- The stiff inside of a small free-turning roller on a robot's wheel.
- Datum: roller's middle and axis.
- Outside: a soft TPE tread is moulded on and must bond. Its barrel is 30 mm long, 13 across the middle and 8.8 at the ends.
- Inside: a fixed steel sleeve, 3 mm across, passes right through without touching.
- Two brass bushes carry the roller, one at each end. Each has a 3.2 mm bore that turns on the sleeve, a 2.6 mm knurled shank, 4.58 over the knurl, and a flange 6 mm across that rests on the end face at ±15.
- Load: up to 17 N from the floor, anywhere along the barrel, and the same along the axis.
- Dry, dusty floors. 16,000 a year.

At 16,000 a year and with a tread to be moulded over it, this is a moulding. PP bonds to a matching grade of TPE in the mould, so no glue is needed.

The outside tapers from 7.6 mm in the middle to 6.4 mm at the ends. That leaves 2.7 mm of tread where the barrel is fullest, and still covers the ends. The mould halves part at the thickest point, and the taper releases them.

The bore is 3.6 mm in the middle and widens towards both ends, so it clears the sleeve by at least 0.3 mm when centred. Under load the bushes' play takes 0.1 mm of that and bending about 0.04 mm, which leaves about 0.16 mm. At each end a seat of 4.5 mm, 3 mm deep, grips the bush's knurl with 0.08 mm of interference. The wall there is 0.95 mm at its thinnest.

With 17 N in the middle and 27.4 mm between the bushes, bending is about 116 N mm, or 3 MPa.

CAD program (build123d, mm):

```python
"""Roller core."""

from math import radians, tan
from build123d import *

UP = (Align.CENTER, Align.CENTER, Align.MIN)
DOWN = (Align.CENTER, Align.CENTER, Align.MAX)
DRAFT = 0.6  # of the bore, degrees
SLOPE = tan(radians(DRAFT))
ROLLER_L = 30
SPOOL_D, SPOOL_END_D, SPOOL_BORE = 7.6, 6.4, 3.6  # the hard core under the tread
BUSH_SEAT = 4.5
BUSH_L = 3


def spool_outline():
    """Half the section of a roller's hard core, without its bore."""
    with BuildSketch(Plane.XZ) as half:
        Polygon((0, -ROLLER_L / 2), (SPOOL_END_D / 2, -ROLLER_L / 2), (SPOOL_D / 2, 0), (SPOOL_END_D / 2, ROLLER_L / 2), (0, ROLLER_L / 2), align=None)
    return half.sketch


with BuildPart() as core:
    revolve(spool_outline(), Axis.Z)
    with Locations(Rot(0, 0, 0), Rot(180, 0, 0)):
        Cone(SPOOL_BORE / 2, SPOOL_BORE / 2 + ROLLER_L / 2 * SLOPE, ROLLER_L / 2, align=UP, mode=Mode.SUBTRACT)
        with Locations((0, 0, ROLLER_L / 2)):
            Cylinder(BUSH_SEAT / 2, BUSH_L, align=DOWN, mode=Mode.SUBTRACT)

result = core.part
```
